- Frame of a micro servo: carries motor, potentiometer, gear pin and board between two covers. 200,000 a year; blue see-through; moulds without side cores.
- Datum: bottom seam, z up, origin mid-case, x towards the lead. Top seam z = 9.3; covers 22.0 x 11.8, walls 1.0.
- Motor: 7.0 dia x 10, nose 3.2 x 0.8, axis x = -6.35, front face z = 7.6, from below.
- Potentiometer: 8.6 wide, bush 4.6 x 1.0, axis x = 4.8, top face z = 7.6, from below.
- Pin: 1.0 dia, x = -1.1, foot at z = 5.6; up to 10 N sideways.
- First wheel: 9.16 dia on the pin, underside z = 8.8.
- Board: 9.6 wide, x = -2.6 to 9.8, z = 1.2 to 2.0; notched at 1.6 radius round (9.5, 4.4) and (9.5, -4.4).
- Screws, 1.0 dia: (9.5, -4.4), (-9.5, 4.4).
- Bottom cover's pegs, 0.9 high: 1.3 dia at (9.5, 4.4), 1.0 at (-9.5, -4.4). Top cover's sockets: 1.1, same places.
- Lead: three 1.2 wires at +x; must resist a pull.

Units load from below and gears from above, so a deck 1.0 mm thick crosses the case between them. Everything then draws along z. I mould it in clear ABS.

The deck is a tray 0.7 mm below the top seam, which lets the first wheel lie partly inside the frame. It is widened round the pin to clear that wheel.

Round holes in the deck centre both units by nose and bush. Their bodies are gripped by crush ribs that stand in 0.1 mm. These take up size scatter and need only a hand press.

The pin has a blind socket 3.15 mm deep, 0.01 mm under size, in a boss between the two units. Its floor sets the pin's height.

The potentiometer's ribs run down as ledges that stop the board at z = 2.0.

Lips 1.6 mm high guide the top cover at the motor end, and two pegs locate it. A notch 1.0 mm high squeezes the 1.2 mm wires.

CAD program (FreeCAD, mm):

```python
"""Middle case. Frame with the gear deck and the seats of motor, potentiometer and board; z = 0 at the bottom seam."""

import math
import FreeCAD as App
import Part
from FreeCAD import Vector

LENGTH, WIDTH = 22.0, 11.8
BASE_H, MIDDLE_H, COVER_H, TURRET_H = 4.0, 9.3, 5.1, 3.0
CORNER_R = 1.2
WALL = 1.0
FLOOR = 1.0
DRAFT = 0.55
BOTTOM_SEAM = BASE_H
TOP_SEAM = BOTTOM_SEAM + MIDDLE_H
ROOF = TOP_SEAM + COVER_H
TURRET_TOP = ROOF + TURRET_H
CEILING = TURRET_TOP - FLOOR
DECK_SINK = 0.7  # the deck is a tray, in which the first wheel lies
DECK_TOP = TOP_SEAM - DECK_SINK
DECK_UNDER = DECK_TOP - FLOOR
POST_INSET, POST_R = 1.5, 1.45
POST_X, POST_Y = LENGTH / 2 - POST_INSET, WIDTH / 2 - POST_INSET
SCREW_AT = [(POST_X, -POST_Y), (-POST_X, POST_Y)]
PEG_AT = [(POST_X, POST_Y), (-POST_X, -POST_Y)]
SCREW_CLEAR_D = 1.1
PEG_D, PEG_H, PEG_HOLE_D, PEG_CORE_H = 1.0, 0.9, 1.1, 7.0
KEY_PEG_D = 1.3  # one of the bottom cover's pegs is thicker, so that it fits one way only
LEAD_IN, LEAD_IN_W, EDGE_BREAK = 0.3, 0.2, 0.1  # lead-ins: their length, and their width on small bores and pegs
FIT = 0.05  # on the diameter of spigots
GAP = 0.1  # a side, where parts only guide each other
PIN_PRESS = 0.01
CRUSH = 0.1
SEAT_RIB_R = 0.4
INSIDE_R, ROOM_CORNER_R = 0.2, 0.3
LIP_H, LIP_SIDE_L, LIP_SIDE_X, LIP_END_L = 1.6, 3.0, -5.9, 5.0
TRAY_L, TRAY_W, TRAY_R = LENGTH - 4 * WALL - 2 * GAP, WIDTH - 4 * WALL - 2 * GAP, 1.5
WHEEL_1_TIP_D = 9.16
OUTPUT_X, PIN_CENTRES, MOTOR_CENTRES = 4.8, 5.9, 5.25
PIN_X = OUTPUT_X - PIN_CENTRES
MOTOR_X = PIN_X - MOTOR_CENTRES
END_PLAY = 0.05
WHEEL_GAP = 0.3
PIN_D, PIN_L, PIN_SOCKET_H = 1.0, 12.0, 1.25  # hardened dowel, shut in between two blind sockets; the upper one is in the top cover
PIN_BOSS_D, PIN_BOSS_H = 3.0, 0.15
PIN_TOP = CEILING + PIN_SOCKET_H
PIN_Z = PIN_TOP - END_PLAY - PIN_L
MOTOR_D = 7.0
MOTOR_NOSE_D = 3.2
SEAT_H = 2.8  # depth over which motor and potentiometer are gripped
POT_W = 8.6
POT_BUSH_D = 4.6
POT_RIB_X = (1.4, 4.3)
END_PAD_T, END_PAD_W = 0.55, 4.0
WIRE_D = 1.2
LEAD_NOTCH_W, LEAD_NOTCH_H = 3 * WIRE_D + 2 * GAP, 1.0  # squeezes the insulation by a sixth
BOARD_T = 0.8
BOARD_Z = BOTTOM_SEAM + WIRE_D
SLOPE = math.tan(math.radians(DRAFT))


def block(length, width, height, x, y, z):
    """A box that stands on z, centred on x and y."""
    return Part.makeBox(length, width, height, Vector(x - length / 2, y - width / 2, z))


def arc(centre, radius, start, end):
    """An arc between two directions, given as unit vectors."""
    middle = (start + end).normalize()
    return Part.Arc(centre + start * radius, centre + middle * radius, centre + end * radius).toShape()


def joined(arcs):
    """The closed wire of the arcs, with straight lines across the gaps."""
    edges = []
    for this, following in zip(arcs, arcs[1:] + arcs[:1]):
        edges.append(this)
        start, end = this.Vertexes[-1].Point, following.Vertexes[0].Point
        if (end - start).Length > 1e-6:
            edges.append(Part.LineSegment(start, end).toShape())
    return Part.Wire(edges)


def corners(x, y, z):
    """Four points, counterclockwise, each with the outward directions of the sides before and after it."""
    east, north, west, south = Vector(1, 0, 0), Vector(0, 1, 0), Vector(-1, 0, 0), Vector(0, -1, 0)
    return [
        (Vector(x, y, z), east, north),
        (Vector(-x, y, z), north, west),
        (Vector(-x, -y, z), west, south),
        (Vector(x, -y, z), south, east),
    ]


def rounded_rectangle(length, width, radius, z):
    places = corners(length / 2 - radius, width / 2 - radius, z)
    return joined([arc(centre, radius, before, after) for centre, before, after in places])


def drafted(outline, z, height):
    """The outline, raised from z (lowered, if the height is negative), narrowing by the draft."""
    return Part.makeLoft([outline(0, z), outline(SLOPE * abs(height), z + height)], True, True)


def drafted_block(length, width, x, y, z, height):
    def outline(inset, level):
        dx, dy = length / 2 - inset, width / 2 - inset
        points = [Vector(x + i * dx, y + j * dy, level) for i, j in ((1, 1), (-1, 1), (-1, -1), (1, -1))]
        return Part.makePolygon(points + points[:1])

    return drafted(outline, z, height)


def case_outline(inset, z):
    return rounded_rectangle(LENGTH - 2 * inset, WIDTH - 2 * inset, CORNER_R - inset, z)


def room_outline(inset, z):
    """The room inside the walls, between the four corner posts."""
    reach = POST_R + ROOM_CORNER_R
    a = (POST_INSET - WALL - ROOM_CORNER_R) / reach
    b = math.sqrt(1 - a * a)
    arcs = []
    for post, before, after in corners(POST_X, POST_Y, z):
        first = before * a - after * b
        second = after * a - before * b
        arcs.append(arc(post + first * reach, ROOM_CORNER_R - inset, before, first * -1))
        arcs.append(arc(post, POST_R + inset, first, second))
        arcs.append(arc(post + second * reach, ROOM_CORNER_R - inset, second * -1, after))
    return joined(arcs)


def crush_rib(radius, height, place):
    """A bead along a seat, which starts from a taper and yields to the part pressed past it."""
    taper = Part.makeCone(radius - CRUSH * 1.2, radius, height / 4, place)
    return taper.fuse(Part.makeCylinder(radius, height * 3 / 4, place + Vector(0, 0, height / 4)))


def mouth(diameter, place):
    """The lead-in of a small bore that runs up from its place."""
    return Part.makeCone(diameter / 2 + LEAD_IN_W, diameter / 2, LEAD_IN, place)


def peg(diameter, place):
    pin = Part.makeCylinder(diameter / 2, PEG_H - LEAD_IN, place)
    tip = Part.makeCone(diameter / 2, diameter / 2 - LEAD_IN_W, LEAD_IN, place + Vector(0, 0, PEG_H - LEAD_IN))
    return pin.fuse(tip)


deck, under = DECK_TOP - BOTTOM_SEAM, DECK_UNDER - BOTTOM_SEAM
seat = under - SEAT_H
in_wall = WIDTH - WALL  # ribs end in the middle of the side walls

case = drafted(case_outline, 0, MIDDLE_H)
room = drafted(room_outline, 0, under)
room = room.makeFillet(INSIDE_R, [e for e in room.Edges if e.CenterOfMass.z > under - 1e-4])
case = case.cut(room)

# The side walls lead the board in
half_l = POST_X - POST_R - 2 * ROOM_CORNER_R
half_w = WIDTH / 2 - WALL
wedge = Part.Face(Part.makePolygon([
    Vector(-half_l, -half_w - LEAD_IN, 0),
    Vector(-half_l, half_w + LEAD_IN, 0),
    Vector(-half_l, half_w - LEAD_IN, 2 * LEAD_IN),
    Vector(-half_l, -half_w + LEAD_IN, 2 * LEAD_IN),
    Vector(-half_l, -half_w - LEAD_IN, 0),
]))
case = case.cut(wedge.extrude(Vector(2 * half_l, 0, 0)))

# The tray of the deck, widened where the first wheel turns
tray = Part.Face(rounded_rectangle(TRAY_L, TRAY_W, TRAY_R, deck)).extrude(Vector(0, 0, DECK_SINK))
wheel_room = Part.makeCylinder(WHEEL_1_TIP_D / 2 + WHEEL_GAP, DECK_SINK, Vector(PIN_X, 0, deck))
case = case.cut(tray.fuse(wheel_room).removeSplitter())

# Motor seat, tied to the side walls and the end wall, and the boss under the gear pin
seat_r = MOTOR_D / 2 + WALL
seat_end = -(LENGTH - WALL) / 2
socket_l = DECK_TOP + PIN_BOSS_H - PIN_Z
boss_l = socket_l + WALL
boss_top = deck + PIN_BOSS_H
case = case.multiFuse([
    Part.makeCylinder(seat_r, SEAT_H, Vector(MOTOR_X, 0, seat)),
    Part.makeBox(MOTOR_X + seat_r / 2 - seat_end, in_wall, SEAT_H, Vector(seat_end, -in_wall / 2, seat)),
]).removeSplitter()
boss = Part.makeCone(PIN_BOSS_D / 2 - SLOPE * boss_l, PIN_BOSS_D / 2, boss_l, Vector(PIN_X, 0, boss_top - boss_l))
case = case.fuse(boss).removeSplitter()

# Ribs that grip the potentiometer's flats and run on as ledges for the board
ledge = BOARD_Z + BOARD_T - BOTTOM_SEAM
grips, beads, ledges = [], [], []
for x in POT_RIB_X:
    for side in (-1, 1):
        grip_w = (in_wall - POT_W) / 2
        grips.append(block(WALL, grip_w, SEAT_H, x, side * (in_wall - grip_w) / 2, seat))
        beads.append(crush_rib(SEAT_RIB_R, SEAT_H, Vector(x, side * (POT_W / 2 + SEAT_RIB_R - CRUSH), seat)))
        ledge_w = grip_w - GAP
        ledges.append(drafted_block(WALL, ledge_w, x, side * (in_wall - ledge_w) / 2, seat, ledge - seat))
for ribs in (grips, beads, ledges):
    case = case.multiFuse(ribs).removeSplitter()

# A pad on the end wall stiffens the lead's notch and bears on the board's end
pad = drafted_block(2 * END_PAD_T, END_PAD_W, LENGTH / 2 - WALL, 0, under, ledge - under)
case = case.fuse(pad).removeSplitter()

# Lips guide the top cover at the motor end, as the output shaft does at the other, before the gear pin meets its socket; pegs locate it
lips = []
for lip in (
    block(LIP_SIDE_L, WALL, LIP_H, LIP_SIDE_X, -(TRAY_W + WALL) / 2, MIDDLE_H),
    block(LIP_SIDE_L, WALL, LIP_H, LIP_SIDE_X, (TRAY_W + WALL) / 2, MIDDLE_H),
    block(WALL, LIP_END_L, LIP_H, -(TRAY_L + WALL) / 2, 0, MIDDLE_H),
):
    top = [e for e in lip.Edges if e.CenterOfMass.z > MIDDLE_H + LIP_H - 1e-4]
    lips.append(lip.makeChamfer(LEAD_IN, top))
pegs = [peg(PEG_D, Vector(x, y, MIDDLE_H)) for x, y in PEG_AT]
case = case.multiFuse(lips + pegs).removeSplitter()

# Bores; three crush ribs grip the motor
motor_at = Vector(MOTOR_X, 0, seat)
case = case.cut(Part.makeCylinder(MOTOR_D / 2, SEAT_H, motor_at))
case = case.cut(mouth(MOTOR_D, motor_at))
beads = []
for angle in (0, 120, 240):
    r, a = MOTOR_D / 2 + SEAT_RIB_R - CRUSH, math.radians(angle)
    beads.append(crush_rib(SEAT_RIB_R, SEAT_H - LEAD_IN, motor_at + Vector(r * math.cos(a), r * math.sin(a), LEAD_IN)))
case = case.multiFuse(beads).removeSplitter()
for x, pilot in ((MOTOR_X, MOTOR_NOSE_D + FIT), (OUTPUT_X, POT_BUSH_D + FIT)):
    case = case.cut(Part.makeCylinder(pilot / 2, FLOOR, Vector(x, 0, under)))
    case = case.cut(mouth(pilot, Vector(x, 0, under)))
socket_r = (PIN_D - PIN_PRESS) / 2
case = case.cut(Part.makeCylinder(socket_r, socket_l, Vector(PIN_X, 0, boss_top - socket_l)))
case = case.cut(Part.makeCone(socket_r, socket_r + LEAD_IN_W, LEAD_IN, Vector(PIN_X, 0, boss_top - LEAD_IN)))
waist, end = SCREW_CLEAR_D / 2, SCREW_CLEAR_D / 2 + SLOPE * MIDDLE_H / 2
for x, y in SCREW_AT:
    case = case.cut(Part.makeCone(end, waist, MIDDLE_H / 2, Vector(x, y, 0)))
    case = case.cut(Part.makeCone(waist, end, MIDDLE_H / 2, Vector(x, y, MIDDLE_H / 2)))
rims = [
    e for e in case.Edges
    if isinstance(e.Curve, Part.Circle) and abs(e.CenterOfMass.z) < 1e-4 and abs(e.Curve.Radius - end) < 1e-4
]
case = case.makeChamfer(EDGE_BREAK, rims)
for (x, y), hole in zip(PEG_AT, (KEY_PEG_D + PEG_HOLE_D - PEG_D, PEG_HOLE_D)):
    case = case.cut(Part.makeCone(hole / 2, hole / 2 - SLOPE * PEG_CORE_H, PEG_CORE_H, Vector(x, y, 0)))
    case = case.cut(mouth(hole - FIT, Vector(x, y, 0)))

# The notch squeezes the lead against the bottom cover's rim, which takes a pull off the solder
case = case.cut(block(2 * WALL, LEAD_NOTCH_W, LEAD_NOTCH_H, (LENGTH - WALL) / 2, 0, 0))

result = case.removeSplitter()
Part.show(result)
```
